- Turns the propeller shaft of a toy quadcopter at up to 22,000 rpm with 1.1 mN m, always the same way. It also keeps the shaft from dropping out.
- Shaft: 1.16 mm journal up to a shoulder, then a 1.0 straight knurl. The shoulder is 10.9 above the shaft's thrust head.
- Two bushes, 10.0 over their outer faces, sit between that head and this part. The shaft needs 0.3 of end float.
- Pinion: nylon, 14 teeth, module 0.3, 20 degrees, shift 0.3, tip diameter 5.05, root 3.4; 5.6 from the shaft's axis, and from 0.7 to 4.7 above the upper bush. It is in place first.
- Room: 4.2 in radius, up to 5.2 above the bush.
- The reduction is 1.64 to 1; 400,000 are needed a year.

The ratio gives 23 teeth. At 5.6 mm between axes a shift of -0.13 would mesh without play; -0.55 leaves 0.09 mm of backlash, so that the gears still run free with their axes 0.1 mm closer. The tips are at 7.5 mm and the roots at 5.85. The tooth load is small, 1.1 / 3.45 = 0.32 N, so a moulded acetal gear with a 2.6 mm face carries it, and it slides well on nylon and on the bush.

The hub does the axial work. A step 0.6 mm up its bore stops on the shaft's shoulder, and 10.9 - 0.6 - 10.0 leaves the 0.3 of float. Above the step, 3 mm of 0.95 bore press on the knurl. A band of ±0.04 keeps even the widest bore under 1.0.

Recesses on both sides leave a 1 mm web between rim and hub, so that no thick section sinks and pulls the teeth out of round. The teeth are bevelled by 0.4 mm below, where they enter the pinion.

CAD program (CadQuery, mm):

```python
"""Spur gear. z = 0 is the hub's lower face, which floats 0 to 0.3 above the upper bush; GEAR_Z and SEAT_Z are heights on the whole aircraft."""

import math
import cadquery as cq

LEAD_IN = 0.3
MODULE = 0.3
GEAR_TEETH = 23
GEAR_SHIFT = -0.55
CENTRES, PINION_D, GEAR_D, ROOT_PLAY, TOOTH_LEAD_IN = 5.6, 5.05, 7.5, 0.15, 0.4
GEAR_Z, GEAR_H, GEAR_HUB_D = 23.6, 3.6, 2.6
GEAR_FACE_Z, GEAR_FACE, GEAR_RIM_D, GEAR_WEB = 0.6, 2.6, 4.6, 1.0
SHAFT_D = 1.16
SEAT_D = 1.0
SEAT_Z = 24.2
GEAR_PRESS = 0.05


def polar(r, angle):
    return r * math.cos(math.radians(angle)), r * math.sin(math.radians(angle))


def turned(points):
    """A body of revolution from (radius, height) corners."""
    return cq.Workplane("XZ").polyline(points).close().revolve(360, (0, 0, 0), (0, 1, 0))


def tooth_outline(plane, teeth, shift, tip, root):
    """Involute teeth, the first one on +x."""
    pressure = math.radians(20)
    pitch = MODULE * teeth / 2
    base = pitch * math.cos(pressure)
    involute = lambda r: math.tan(a := math.acos(min(base / r, 1))) - a
    at_pitch = MODULE * (math.pi / 2 + 2 * shift * math.tan(pressure)) / (2 * pitch)
    half = lambda r: math.degrees(at_pitch + involute(pitch) - involute(r))
    middle = base + (tip - base) * 0.4
    outline = plane.moveTo(*polar(root, -half(base)))
    for k in range(teeth):
        at, step = 360 * k / teeth, 360 / teeth
        outline = (
            outline.lineTo(*polar(base, at - half(base)))
            .threePointArc(polar(middle, at - half(middle)), polar(tip, at - half(tip)))
            .threePointArc(polar(tip, at), polar(tip, at + half(tip)))
            .threePointArc(polar(middle, at + half(middle)), polar(base, at + half(base)))
            .lineTo(*polar(root, at + half(base)))
            .threePointArc(polar(root, at + step / 2), polar(root, at + step - half(base)))
        )
    return outline.close()


def tooth_lead_in(tip, root, end, way):
    """What is bevelled off the teeth at the end that slides into mesh; they run on upward (way 1) or downward (-1)."""
    return turned([(root - 0.1, end), (tip + 0.1, end), (tip + 0.1, end + way * TOOTH_LEAD_IN)])


face_top, tip, root = GEAR_FACE_Z + GEAR_FACE, GEAR_D / 2, CENTRES - PINION_D / 2 - ROOT_PLAY
gear = tooth_outline(
    cq.Workplane("XY", origin=(0, 0, GEAR_FACE_Z)), GEAR_TEETH, GEAR_SHIFT, tip, root
).extrude(GEAR_FACE)
gear = gear.cut(tooth_lead_in(tip, root, GEAR_FACE_Z, 1))
recess = (GEAR_FACE - GEAR_WEB) / 2
for z in (GEAR_FACE_Z, face_top - recess):
    gear = gear.cut(cq.Workplane("XY", origin=(0, 0, z)).circle(GEAR_RIM_D / 2).extrude(recess))
gear = gear.union(turned([(0, 0), (GEAR_HUB_D / 2 - 0.1, 0), (GEAR_HUB_D / 2, 0.4), (GEAR_HUB_D / 2 + 0.02, GEAR_H / 2), (GEAR_HUB_D / 2, GEAR_H), (0, GEAR_H)]))

# The bore's step stops on the shaft's shoulder, which sets the end play
mouth, seat, step = SHAFT_D / 2 + 0.04, (SEAT_D - GEAR_PRESS) / 2, SEAT_Z - GEAR_Z
gear = gear.cut(turned([(0, 0), (mouth + 0.15, 0), (mouth, LEAD_IN), (mouth, step), (seat, step), (seat, GEAR_H), (0, GEAR_H)]))

result = gear
```
